- Job: hold five bare-ended copper bus wires behind a motor's winding and keep the phases apart. 3,000 a year.
- Datum: the shaft axis, and the plane of the coil formers' tips, on which the part rests. Angles run anticlockwise, seen from the winding.
- Formers: twelve outer cheeks, 2 mm thick and 26 mm wide, start 73.5 mm from the axis every 30°. The gaps between them are about 13 mm wide, the first at 15°.
- Bus wires: enamelled, 2 mm thick, on radii 56 (U), 61 (V), 66 (W) and 71 mm (two star wires).
- Coil tails, each two enamelled 0.95 mm wires, 2.1 mm across the pair, come through from the winding. U: 0° and 180°. V: 90° and 270°. W: 150° and 330°. Star: 42°, 48°, 120°, 222°, 228° and 300°.
- Three 3.2 mm leads pass outward over the outer edge.
- Room: no nearer to the axis than 51 mm; 8 mm deep behind the datum.
- 480 V between phases, at least 5.5 mm creepage; 130 °C.

The wires need separate channels in an insulator that stands 130 °C, so this is a moulding in flame-retardant PBT with 30% glass.

Four ring grooves, 2.3 mm wide, take the 2 mm wires over a 2 mm floor. The ribs between them stand 2 mm above the wires. From one phase to the next, the path goes 2 mm up, about 2.6 mm across and 2 mm down: 6.6 mm against the 5.5 mm asked. Groove walls lean slightly, so the part leaves the mould straight.

Outside the star wires no other phase follows. There the rim drops from 6 to 3 mm, and the motor leads cross it.

Twelve holes for the coil tails lie in line with their grooves. A tail's two wires side by side need 2.1 mm, so a hole of 1.8 mm would be 0.3 mm too narrow and pass none. The holes are 2.3 mm wide, the width of the groove floor, which leaves the ribs whole. Three lugs, 12.6 mm wide and 2.5 mm high, drop into gaps between the cheeks and fix the angle, so every hole meets its tail.

The model, in build123d:

```python
"""Connection ring. Carries the bus wires, here called rings, between ribs; its lugs stand between the formers' cheeks. The motor leads cross its low rim.

z = 0 is the plane of the formers' tips, and +z points to the winding, so the grooves open toward -z.
"""

import math
from build123d import *

SUB = Mode.SUBTRACT
SLOTS = 12
STATOR_BORE = 105
TOOTH_ROOT = 73.5
CHEEK_T = 2
CARRIER_FLOOR, CARRIER_RIB, BUS_D, BUS_PLAY = 2, 2, 2, 0.3  # ribs stand over the rings: 6.6 of creepage from phase to phase
BUS_R = {"U": 56, "V": 61, "W": 66, "N": 71}
BUSES = [("U", 180, 360), ("V", 270, 450), ("W", 330, 510), ("N", 48, 120), ("N", 228, 300)]
TAIL_LEAD, STAR_TAILS, TAIL_D = 19, 6, 2.1  # degrees from a ring's arc to its tail, and on to a star's third tail; a tail's two wires, side by side


def sin(angle):
    return math.sin(math.radians(angle))


def cos(angle):
    return math.cos(math.radians(angle))


def polar(r, angle):
    return r * cos(angle), r * sin(angle)


def corners(x, y):
    return [(x, y), (-x, y), (-x, -y), (x, -y)]


def outline(points, plane=Plane.XY):
    """A sketch through (x, y) or (x, y, corner radius)."""
    turn = sum(a[0] * b[1] - a[1] * b[0] for a, b in zip(points, points[1:] + points[:1]))
    with BuildSketch(plane) as sketch:
        Polygon(*[p[:2] for p in points[::1 if turn > 0 else -1]], align=None)
        for x, y, r in (p for p in points if len(p) > 2):
            fillet(sketch.vertices().sort_by_distance((x, y, 0))[0], r)
    return sketch.sketch


def half_section(points):
    """The sketch of a round piece: (radius, z) or (radius, z, corner radius)."""
    return outline(points, Plane.XZ)


def slab(w, h, r, x=0, y=0):
    return outline([(x + a, y + b, r) for a, b in corners(w / 2, h / 2)])


def prism(sketch, z0, z1, draft=0, mode=Mode.ADD):
    """Extrudes a sketch from z0 to z1; it narrows on the way by the draft."""
    faces = [f if f.normal_at().Z * (z1 - z0) > 0 else -f for f in sketch.moved(Pos(0, 0, z0)).faces()]
    return extrude(faces, amount=abs(z1 - z0), taper=draft, mode=mode)


HALF_SLOT = 180 / SLOTS
CHEEK_IN = STATOR_BORE / 2 + 0.5
CARRIER_R = TOOTH_ROOT + CHEEK_T
CARRIER_T = CARRIER_FLOOR + BUS_D + CARRIER_RIB
JOINTS = [(BUS_R[bus], angle - way * TAIL_LEAD, way, [angle, angle - STAR_TAILS] if bus == "N" and way < 0 else [angle])
          for bus, start, end in BUSES for angle, way in ((start, -1), (end, 1))]

seat, rim = (BUS_D + BUS_PLAY) / 2, CARRIER_FLOOR + BUS_D / 2
with BuildPart() as p:
    revolve(half_section([(CHEEK_IN, 0), (CARRIER_R, 0), (CARRIER_R - 0.1, -rim), (BUS_R["N"], -rim), (BUS_R["N"], -CARRIER_T), (CHEEK_IN + 0.1, -CARRIER_T)]), Axis.Z)
    for r in BUS_R.values():
        revolve(half_section([(r - seat - 0.07, -CARRIER_T), (r - seat, -CARRIER_FLOOR, 0.8), (r + seat, -CARRIER_FLOOR, 0.8), (r + seat + 0.07, -CARRIER_T)]), Axis.Z, mode=SUB)
    for k in range(3):
        prism(slab(1.6, 12.6, 0.5, CARRIER_R - 1.2).moved(Rot(0, 0, HALF_SLOT + 120 * k)), 0, 2.5, 1)
    with Locations([polar(r, angle) for r, _, _, tails in JOINTS for angle in tails]):
        Hole(TAIL_D / 2 + 0.1)

result = p.part
```
